- Takes the whole thrust of an electric cylinder from the screw's bearings to the host's pivots: 20 kN both ways, repeated, with 30 kN peaks.
- Datum: the screw's axis and the block's mid-height.
- Pivots: host bushes 30 H9, 32 mm long, on a cross axis through the datum, inner faces 165 mm apart.
- Bearings: two taper rollers, 25 x 62 x 18.25 mm, back to back, preloaded through their inner rings. They need grease from the front.
- Above: barrel 93 mm square, 80 mm bore, sealed by an O-ring 83 x 2. A bearing retainer with 61.96 mm pilot is held by four M4 screws on a 69 mm circle.
- Below: base plate with 6 mm dowels at (±40, 12).
- Four M10 screws pass through on a 72 mm square.
- Up to 50 mm between plate and barrel. 300 needed yearly.

Repeated thrust on the pivots decides the material. Each carries 10 kN, 18.5 mm from its root: 10,000 x 18.5 / 2,637 mm³ = 70 MPa. I estimate 135 MPa in the notch, and C45 lasts under 195. Block and pivots are one piece, so no joint sits where bending is highest.

The block is milled to 93 x 93 x 42 mm, the pivots are turned and the seats ground. Shoulders of 38 mm carry the pivots out to 160 mm across, with a 6 mm radius at the block and 2 mm at each pivot.

The 42 mm height is two bearings plus a 5.5 mm rib between them. The rib sees 20,000 / (π x 62 x 5.5) = 19 MPa in shear, and a 2.5 mm hole through it brings grease between the bearings.

The retainer's threads stand in pairs 12° beside the pivot axis, clear of the walls that carry the thrust round the bore.

CAD program (OpenSCAD, mm):

```openscad
// Bearing block.
//
// The origin lies on the screw's axis in the block's underside, 21 mm below the brief's datum. X runs along the pivots, and the front faces -Y.

$fn = 96;
eps = 0.01;

EDGE = 0.5;  // chamfer of the bearing seats' mouths and the shoulders' rims
CLEAR = [[4, 4.5], [5, 5.5], [6, 6.6], [8, 9], [10, 11]];  // clearance holes, ISO 273
PITCH = [[4, 0.7], [5, 0.8], [6, 1], [8, 1.25], [10, 1.5]];  // coarse threads, ISO 261
DOWEL_X = 40;
DOWEL_Y = 12;
DOWEL_TIGHT = 5.98;
DOWEL_DEEP = 10;
BODY = 93;  // ISO 15552 size 80
BODY_SCREW = 72;
BODY_R = (BODY - BODY_SCREW) / 2;
BLOCK_H = 42;
TRUNNION_D = 29.95;  // 30 e9
TRUNNION_SPAN = 236;
TRUNNION_EDGE = 1.5;
SHOULDER_D = 38;
SHOULDER_SPAN = 160;
SHOULDER_ROOT = 6;  // root radii: at the rated thrust each notch sees about 135 MPa, where C45 lasts under 195
TRUNNION_ROOT = 2;
BEARING_D = 62;
BEARING_W = 18.25;
RIB_BORE = 50;
RIB_WAY = 2.5;
O_RING = 83;
O_CORD = 2;
O_DEEP = 1.6;
O_GROOVE_OUT = O_RING + 2 * O_CORD + 1;
BLOCK_GROOVE_IN = 78;  // makes the O-ring's groove 5 wide, for a stout cutter
RETAINER_PCD = 69;
RETAINER_TAP = 10;
RETAINER_SPREAD = 12;  // its screws stand in pairs, so many degrees beside the trunnions' axis, clear of the walls that carry the thrust round the bore
GREASE_WAY = 5;  // drill, and depths of thread and drill, for M6 nipples
GREASE_TAP = 8;
GREASE_DRILL = 11;

middle = BLOCK_H / 2;

// The arc from a face at height z up to a shaft of diameter d, in half section.
function root_arc(d, z, root, steps) = [
    for (k = [0 : steps])
        let (a = 270 - 90 * k / steps)
            [d / 2 + root + root * cos(a), z + root + root * sin(a)]
];

// A blind hole below z = 0, ending in the drill's point.
module drilled(d, depth) {
    rotate_extrude($fn = 48)
        polygon([[0, -depth - 0.3 * d], [d / 2, -depth], [d / 2, eps], [0, eps]]);
}

// A blind thread below z = 0: the tap stops 2 pitches short of the drill.
module tapped(d, depth) {
    pitch = lookup(d, PITCH);
    drill = round((d - pitch + 0.01) * 10) / 10;
    thread = depth - 2 * pitch;
    rotate_extrude($fn = 48)
        polygon([
            [0, -depth - 0.3 * drill],
            [drill / 2, -depth],
            [drill / 2, -thread],
            [d / 2, -thread],
            [d / 2, eps],
            [0, eps]
        ]);
}

// The trunnion with its shoulder, along +X.
module trunnion() {
    intersection() {
        translate([0, 0, middle])
            rotate([0, 90, 0])
                rotate_extrude()
                    polygon(concat(
                        [[0, BODY / 2 - eps], [SHOULDER_D / 2 + SHOULDER_ROOT, BODY / 2 - eps]],
                        root_arc(SHOULDER_D, BODY / 2, SHOULDER_ROOT, 12),
                        [[SHOULDER_D / 2, SHOULDER_SPAN / 2 - EDGE], [SHOULDER_D / 2 - EDGE, SHOULDER_SPAN / 2]],
                        root_arc(TRUNNION_D, SHOULDER_SPAN / 2, TRUNNION_ROOT, 8),
                        [
                            [TRUNNION_D / 2, TRUNNION_SPAN / 2 - TRUNNION_EDGE],
                            [TRUNNION_D / 2 - TRUNNION_EDGE, TRUNNION_SPAN / 2],
                            [0, TRUNNION_SPAN / 2]
                        ]
                    ));
        // the shoulders' radii run out in the block's faces
        translate([0, -BODY / 2, 0])
            cube([TRUNNION_SPAN / 2 + 1, BODY, BLOCK_H]);
    }
}

// The block with its through holes for the body's screws.
module body() {
    linear_extrude(BLOCK_H)
        difference() {
            offset(r = BODY_R)
                square(BODY_SCREW, center = true);
            for (x = [-1, 1], y = [-1, 1])
                translate([x * BODY_SCREW / 2, y * BODY_SCREW / 2])
                    circle(d = lookup(10, CLEAR));
        }
}

// The bore through the rib, and the bearing seats with their chamfered mouths.
module bearing_bore() {
    rotate_extrude()
        polygon([
            [0, -eps],
            [BEARING_D / 2 + EDGE + eps, -eps],
            [BEARING_D / 2, EDGE],
            [BEARING_D / 2, BEARING_W],
            [RIB_BORE / 2, BEARING_W],
            [RIB_BORE / 2, BLOCK_H - BEARING_W],
            [BEARING_D / 2, BLOCK_H - BEARING_W],
            [BEARING_D / 2, BLOCK_H - EDGE],
            [BEARING_D / 2 + EDGE + eps, BLOCK_H + eps],
            [0, BLOCK_H + eps]
        ]);
}

module o_ring_groove() {
    translate([0, 0, BLOCK_H - O_DEEP])
        linear_extrude(O_DEEP + eps)
            difference() {
                circle(d = O_GROOVE_OUT);
                circle(d = BLOCK_GROOVE_IN);
            }
}

// The nipple's thread in the front, and the way through the rib.
module grease_hole() {
    translate([0, -BODY / 2, middle])
        rotate([90, 0, 0]) {
            translate([0, 0, -GREASE_TAP])
                cylinder(d = 6, h = GREASE_TAP + eps, $fn = 48);
            drilled(GREASE_WAY, GREASE_DRILL);
            translate([0, 0, -BODY / 2])
                cylinder(d = RIB_WAY, h = BODY / 2, $fn = 48);
        }
}

union() {
    difference() {
        body();
        bearing_bore();
        o_ring_groove();

        for (end = [0, 180], side = [-1, 1])
            rotate([0, 0, end + side * RETAINER_SPREAD])
                translate([RETAINER_PCD / 2, 0, BLOCK_H])
                    tapped(4, RETAINER_TAP);

        for (side = [-1, 1])
            translate([side * DOWEL_X, DOWEL_Y, 0])
                rotate([180, 0, 0])
                    drilled(DOWEL_TIGHT, DOWEL_DEEP);

        grease_hole();
    }

    for (end = [0, 180])  // trunnions, in one piece with the block
        rotate([0, 0, end])
            trunnion();
}
```
